A robot's turret turns on its base, and the cable harness rises through the middle. This part closes the opening round the harness against dust, splashes and grease mist. Heights count from the top of the turret's rim, on the turning axis.

- The opening is 62 mm across, in a flat land 72 mm across.
- Inside it, a fixed pipe 56 mm across ends 7 mm below the rim. The turret turns ±170° round this pipe, so the two must not touch.
- The harness is a bundle of loose cores and a hose, 18 mm across, on the axis.
- A clamp on the turret grips the bundle. Its underside is 44 mm above the rim, so the bundle doesn't turn in this part.
- The harness is already laid when the part goes on, with plugs up to 28 mm across on its ends.
- 1,000 a year.

The seal is between two things that turn together, so it needs no sliding lip, only a soft plug and a soft neck. Nitrile rubber stands the grease. Compression moulding suits a plain round shape whose inside narrows one way, so that the core draws out through the wide end.

The plug is 62.4 mm across for the 62 mm hole, which squeezes it by 0.2 mm all round. It goes 5 mm deep and stays 2 mm above the fixed pipe. A rim 66 mm across and 3 mm thick rests on the land and sets that depth.

From there a cone with a wall of about 2 mm leads up to a neck of 18 mm bore, 6 mm long, which lies on the bundle. The total height above the rim is 40 mm, 4 mm short of the clamp.

The plugs can't pass the neck, so the boot is slit down one side at fitting and closed with sealant, which also fills the gaps between the cores. The boot's plug is set in the hole with the same sealant: a rubber moulding of this size may come out 0.4 mm small, and then nothing is left of the squeeze.

The model, in OpenSCAD:

```openscad
// J1 boot.

$fn = 180;

RV1_BORE = 56;
CLAMP_18_BORE = 18;
J1_BOOT_BORE = RV1_BORE + 6;
J1_BOOT_NECK = CLAMP_18_BORE;
J1_BOOT_HIGH = 40;
BOOT_PLUG = 5;
BOOT_RIM = 3;
BOOT_WALL = 2;
BOOT_NECK = 6;
BOOT_TIGHT = 0.4;
ARC_STEPS = 16;

function flat(p) = [p[0], p[1]];
function unit(v) = v / norm(v);

// The arc of radius r that rounds corner p between its neighbours a and b.
function arc(a, p, b, r) =
    let (
        u = unit(a - p),
        v = unit(b - p),
        half = acos(u * v) / 2,
        centre = p + unit(u + v) * r / sin(half),
        start = p + u * r / tan(half) - centre,
        from = atan2(start[1], start[0]),
        sweep = (cross(u, v) < 0 ? 1 : -1) * (180 - 2 * half)
    )
    [for (i = [0 : ARC_STEPS])
        let (t = from + sweep * i / ARC_STEPS)
        centre + r * [cos(t), sin(t)]];

// A profile through (u, v) corners; a third number rounds that corner.
module outline(points) {
    n = len(points);
    polygon([for (i = [0 : n - 1])
        let (p = points[i])
        each len(p) > 2
            ? arc(flat(points[(i + n - 1) % n]), flat(p), flat(points[(i + 1) % n]), p[2])
            : [p]]);
}

// Revolves (radius, z) corners about the z axis.
module turned(profile) {
    rotate_extrude() outline(profile);
}

// The corners of a boot's outside and inside, from its plug to its neck and back.
module boot(bore, neck_bore, high) {
    plug = (bore + BOOT_TIGHT) / 2;
    neck = neck_bore / 2;
    top = high - BOOT_NECK;

    outside = [
        [plug - 1, -BOOT_PLUG],
        [plug, 1 - BOOT_PLUG],
        [plug, 0],
        [bore / 2 + 2, 0],
        [bore / 2 + 2, BOOT_RIM, 1],
        [plug - 1, BOOT_RIM, 1],
        [neck + BOOT_WALL, top + 1, 1],
        [neck + BOOT_WALL, high]
    ];
    inside = [
        [neck, high],
        [neck, top, 2],
        [plug - BOOT_RIM, BOOT_RIM - 1, 1],
        [plug - BOOT_RIM, -BOOT_PLUG]
    ];

    turned(concat(outside, inside));
}

boot(J1_BOOT_BORE, J1_BOOT_NECK, J1_BOOT_HIGH);
```
